A lever has to be held on a 5 mm shaft so firmly that 0.88 N m, the peak when it hits its stop, does not shift it. Your part is the clamp between the two.

The shaft has a flat 3 mm wide, 2 mm from its axis. The lever, 6 mm thick, has a face on the same side, 0.05 ± 0.025 mm further back and reaching 8 mm to either side, with two M3 threads 10 mm apart, centred on the shaft and 4.75 mm deep. The screws are M3 × 6 with 4.5 mm heads, 3 mm high. At 0.8 N m each pulls with 1.3 kN. The whole turns inside a fixed wall at radius 11.1 mm from the shaft's axis. Dry indoor air; fitters take it off for seal changes. We need 2,000 a year.

The strip is a beam resting on the flat and pulled down at both ends. At 2 mm thick and 6 mm wide, a free beam would see 1,300 × 3.5 / 4 = 1,140 MPa, close to the 1,200 MPa yield of hardened spring steel.

So I make it 16 mm long, 3 mm past each screw. At about a third of the pull its ends land on the lever and carry part of the load. I estimate 590 MPa then (780 at the widest gap), and 1.8 kN still on the flat. It would start to tip at 1,800 × 1.5 = 2.7 N m, three times the peak.

Hardened strip is laser-cut, since bending or milling it is not needed, then tumbled, zinc plated and baked. The holes are 3.4 mm. With the screw heads on it, the strip turns within a radius of 9.8 mm and clears the wall by 1.3 mm.

The part in CadQuery (millimetres):

```python
"""Clamp strip. Its underside, z = 0, lies on the shaft's flat, 2 mm from the shaft's axis."""

import cadquery as cq

LEVER_T = 6
WEB = 8
CLAMP_PITCH = 10
STRIP_L, STRIP_T, STRIP_CORNER, STRIP_HOLE_D = 2 * WEB, 2, 0.8, 3.4

strip = (
    cq.Workplane("XY")
    .box(STRIP_L, LEVER_T, STRIP_T, centered=(True, True, False))
    .edges("|Z")
    .fillet(STRIP_CORNER)
    .faces(">Z")
    .workplane(origin=(0, 0, STRIP_T))
    .pushPoints([(-CLAMP_PITCH / 2, 0), (CLAMP_PITCH / 2, 0)])
    .hole(STRIP_HOLE_D)
)

result = strip
```
